This piece closes the 22 mm bore of a display engine, turned at 50 rpm without combustion, and carries its valve gear. Datums are the joint face and bore axis. The cylinder has four M2.5 threads on a 40 mm circle. The camshaft lies 40.9 mm up, with 5.9 mm journals centred 17 mm either side; each bearing cap needs two M2 threads 10.4 mm apart. Two valves, 3.95 mm stems and 8.5 mm heads, stand 5 mm either side and close 3 mm up; their 6 mm springs rest 21 mm up. Pipe flanges, 22 x 13 mm with M2 screws at 16 x 7 mm, meet it 28 mm either side, centred 6.5 mm up. Across the shaft, an M4 plug sits 8.5 mm off axis, and opposite, at 20 mm, the frame's M2.5 screw; both enter a face 8 mm up. Springs press with 1.3 N, the cam belt with under 20 N. 400 a year.

Towers, port blocks and valve guides rise from one disc, and most of a solid block would be cut away to leave them. I cast it in A356 by investment casting and mill only what must be true: both faces, chamber, guides and camshaft saddles. Each tower is fed by a riser on the joint face below it, which is cut off before that face is milled. The rest is painted.

The disc is 48 mm across and 8 mm thick, with a 3 mm deep chamber. The towers are 6 mm thick and 15 mm wide, enough for M2 threads either side of the 6 mm saddle.

The valves stand 10 mm apart, so their 11.5 mm bosses merge into one stiff block. Each stem runs in a 4 mm hole 12 mm long, three diameters, directly in the aluminium. A 6.5 mm pocket under it meets the 4 mm port from the side; the 8.5 mm valve head overlaps it by 1 mm all round.

CAD program (CadQuery, mm):

```python
"""Head. Heights count from the crankshaft's axis, so the joint face lies at z = 98; z is the bore axis."""

import cadquery as cq

SIDES = (-1, 1)
PITCH = {1.6: 0.35, 2: 0.4, 2.5: 0.45, 3: 0.5, 4: 0.7, 10: 1.5}
CLEAR = {1.6: 1.8, 2: 2.2, 2.5: 2.7, 3: 3.2}
CAM_Z = 138.9
BORE = 22
HEAD_Z = 98
HEAD_T = 8
HEAD_PCD = 40
PORT_X = 28
PORT_Z = 104.5
TOWER_X = 17
TOWER_W = 6
TOWER_Y = 7.5
CAP_BOLT = 5.2
VALVE_X = 5
ROOF = 101
GUIDE_TOP = 119
PLUG_Y = 8.5

PORT_HOLES = [(8 * s, 3.5 * t) for s in SIDES for t in SIDES]
VALVES = [(s * VALVE_X, 0) for s in SIDES]


def level(z):
    return cq.Workplane("XY", origin=(0, 0, z))


def tapped(places, d, depth):
    """Blind threads, with the tapping drill run on."""
    thread = places.circle(d / 2).extrude(-depth)
    drill = places.circle((d - PITCH[d]) / 2).extrude(-(depth + 2 * PITCH[d]))
    return thread.union(drill)


head = level(HEAD_Z).circle(48 / 2).extrude(HEAD_T)

# port blocks
blocks = (
    level(HEAD_Z)
    .polyline([
        (PORT_X, -11), (PORT_X, 11), (21, 11), (20, TOWER_Y),
        (8, 4), (8, -4), (20, -TOWER_Y), (21, -11),
    ])
    .close()
    .extrude(2 * (PORT_Z - HEAD_Z))
    .mirror("YZ", union=True)
)
head = head.union(blocks)

# camshaft towers
towers = (
    level(HEAD_Z)
    .pushPoints([(s * TOWER_X, 0) for s in SIDES])
    .rect(TOWER_W, 2 * TOWER_Y)
    .extrude(CAM_Z - HEAD_Z)
    .edges("|Z")
    .fillet(1)
)
head = head.union(towers)

# their ribs
for s in SIDES:
    foot = cq.Vector(s * (TOWER_X + TOWER_W / 2 - 0.4), 0, 2 * PORT_Z - HEAD_Z)
    head = head.union(cq.Workplane(obj=cq.Solid.makeCone(2.2, 0.2, 14, foot)))

for x, y in VALVES:
    head = head.union(level(HEAD_Z).center(x, y).circle(11.5 / 2).extrude(GUIDE_TOP - HEAD_Z))
head = head.cut(level(ROOF).circle(BORE / 2).extrude(HEAD_Z - ROOF))

head = head.cut(cq.Workplane("YZ", origin=(0, 0, CAM_Z)).circle(6 / 2).extrude(PORT_X, both=True))
cap_bolts = level(CAM_Z).pushPoints([(s * TOWER_X, t * CAP_BOLT) for s in SIDES for t in SIDES])
head = head.cut(tapped(cap_bolts, 2, 4.5))

seats = level(ROOF).pushPoints(VALVES)
head = head.cut(seats.circle(4 / 2).extrude(GUIDE_TOP - ROOF))
head = head.cut(seats.circle(6.5 / 2).extrude(6))

for s in SIDES:
    port = cq.Plane(origin=(s * PORT_X, 0, PORT_Z), xDir=(0, 1, 0), normal=(s, 0, 0))
    head = head.cut(cq.Workplane(port).circle(4 / 2).extrude(-(PORT_X - VALVE_X)))
    head = head.cut(tapped(cq.Workplane(port).pushPoints(PORT_HOLES), 2, 4))

deck = level(HEAD_Z + HEAD_T)
head = head.cut(deck.polarArray(HEAD_PCD / 2, 45, 360, 4).circle(CLEAR[2.5] / 2).extrude(-HEAD_T))
head = head.cut(deck.pushPoints([(0, -HEAD_PCD / 2)]).circle(2.5 / 2).extrude(-HEAD_T))
head = head.cut(deck.pushPoints([(0, PLUG_Y)]).circle(4 / 2).extrude(-HEAD_T))

result = head
```
